The box guards the cable entry at the foot of an industrial robot. Sealed plugs and a sealed board case hang on it, so it needn't be watertight itself. Heights are from the floor, sideways positions from the robot's middle, distances from its turning axis.
- Four M6 threads, their faces 406.1 mm from the axis: ±160 sideways, at heights 52 and 174.
- Motor plug at −119, height 124: body behind the panel 31 × 111, four M4 at ±16 and ±73. Data plug at −25, height 141: body behind the panel 31 × 77, four M4 at ±16 and ±56.
- Board case centred at +73, height 142, on four M4 studs at ±45 and ±96.
- M8 earth stud at −85, height 48. Two 25 mm spare ports at −59 and −19, height 56.
- A separate lid lies on top at 310.1, with three M6 at −150, 0 and +150, height 296.
- A peg sweeps past at 314.6 mm radius. The base slopes outward to 350 mm from the axis near the floor. Beside the box's sides its raw cast face is at 305 mm at height 100, and at 257 mm at height 160.
- The base's foot plate, 32 mm high, lies under the box. Its cast tower, up to 365 mm wide, stands between the box's sides.
- Splashes and knocks. 300 a year.

Everything hangs on one flat front, and the sides only have to guard. So the box is a single blank of 1.9 mm DC01 sheet, laser-cut with all its holes and bent twice into a U, then powder-coated. Inside, a 20 mm disc round the earth stud's hole is masked from the powder, so that the earth lead meets bare steel. It has no weld, and every hole that has to line up lies in one face.

The front is 374 mm wide, which leaves room outside the screws at ±160. Inside, the box is 370.2 mm wide, which leaves 2.6 mm on each side of the base's tower. It runs from 34 mm above the floor, 2 mm over the foot plate, to 310.1. There the lid lies on the edges of the two sides, and its lip hangs behind the front.

The sides reach back to 262 mm from the axis. Their inner rear corners, which are nearest to the axis, are then at √(185.1² + 262²) = 321 mm radius, 6 mm clear of the peg. Below a height of 175 their rear edge slants out to 356 mm. That is 6 mm clear of the sloping base at the bottom, and at height 100 the edge is at 356 − 94 × 66/141 = 312 mm, 7 mm clear. If the slant started at a height of 160, the edge would be at 307 mm there, only 2 mm off a raw casting, which can stand that much proud.

M6 screws get 6.6 mm holes, and the plugs' M4 get 4.5. The board's studs are pressed into 4 mm holes, so no one has to hold them from outside while the case is nutted on.

The part in CadQuery (millimetres):

```python
"""Connection box."""

import cadquery as cq

CLEARANCE = {3: 3.4, 4: 4.5, 5: 5.5, 6: 6.6, 8: 9, 10: 11, 12: 13.5, 16: 17.5}
BOX_WIDTH, BOX_FRONT, BOX_BOTTOM, BOX_TOP, SHEET_GAUGE, BEND = 374, 408, 34, 312, 1.9, 2
BOX_SCREW = (160, 52)
BOX_POST = (160, 174, 55.1)
CONNECTORS = {"Motor": (-119, 124, 160), "Data": (-25, 141, 126)}  # x, z, length
PORTS = [(-59, 56), (-19, 56)]
EARTH_STUD = (-85, 48)
BOARD_AT = (73, 142)
BOARD_EAR = (96, 45)


def both(x, y):
    return [(x, y), (-x, y), (-x, -y), (x, -y)]


LID_UNDER = BOX_TOP - SHEET_GAUGE
LID_SCREWS = [(x, BOX_TOP - 16) for x in (-150, 0, 150)]
BOX_SIDE = [(356, BOX_BOTTOM), (262, 175), (262, LID_UNDER)]  # -y, z of the sides' rear edge, clear of the raw base and the peg
CONNECTOR_SCREWS = [(x + u, z + v) for x, z, length in CONNECTORS.values() for u, v in both(16, length / 2 - 7)]
BOARD_STUDS, BOX_SCREWS = [(BOARD_AT[0] + v, BOARD_AT[1] + u) for u, v in both(*BOARD_EAR)], [*both(*BOX_SCREW)[:2], *both(*BOX_POST[:2])[:2]]
BOX_HOLES = [(CLEARANCE[6], [*LID_SCREWS, *BOX_SCREWS]), (CLEARANCE[4], CONNECTOR_SCREWS), (4, BOARD_STUDS), (CLEARANCE[8], [EARTH_STUD]), (25, PORTS)]
BOX_WINDOWS = [(x, z, 33, length - 46) for x, z, length in CONNECTORS.values()]

base = cq.Workplane("XY", origin=(0, 200 - BOX_FRONT, BOX_BOTTOM))
inside = (
    base.rect(BOX_WIDTH - 2 * SHEET_GAUGE, 400 - 2 * SHEET_GAUGE)
    .extrude(LID_UNDER - BOX_BOTTOM)
    .edges("|Z")
    .fillet(BEND)
)
side_profile = (
    cq.Workplane("YZ")
    .polyline([(-BOX_FRONT - 5, BOX_BOTTOM), *((-y, z) for y, z in BOX_SIDE), (-BOX_FRONT - 5, LID_UNDER)])
    .close()
    .extrude(200, both=True)
)
box = (
    base.rect(BOX_WIDTH, 400)
    .extrude(LID_UNDER - BOX_BOTTOM)
    .edges("|Z")
    .fillet(BEND + SHEET_GAUGE)
    .cut(inside)
    .intersect(side_profile)
)

front = cq.Workplane("XZ", origin=(0, -BOX_FRONT, 0))
for d, points in BOX_HOLES:
    box = box.cut(front.pushPoints(points).circle(d / 2).extrude(-SHEET_GAUGE))
for x, z, width, height in BOX_WINDOWS:
    window = front.pushPoints([(x, z)]).rect(width, height).extrude(-SHEET_GAUGE).edges("|Y").fillet(3)
    box = box.cut(window)

result = box
```
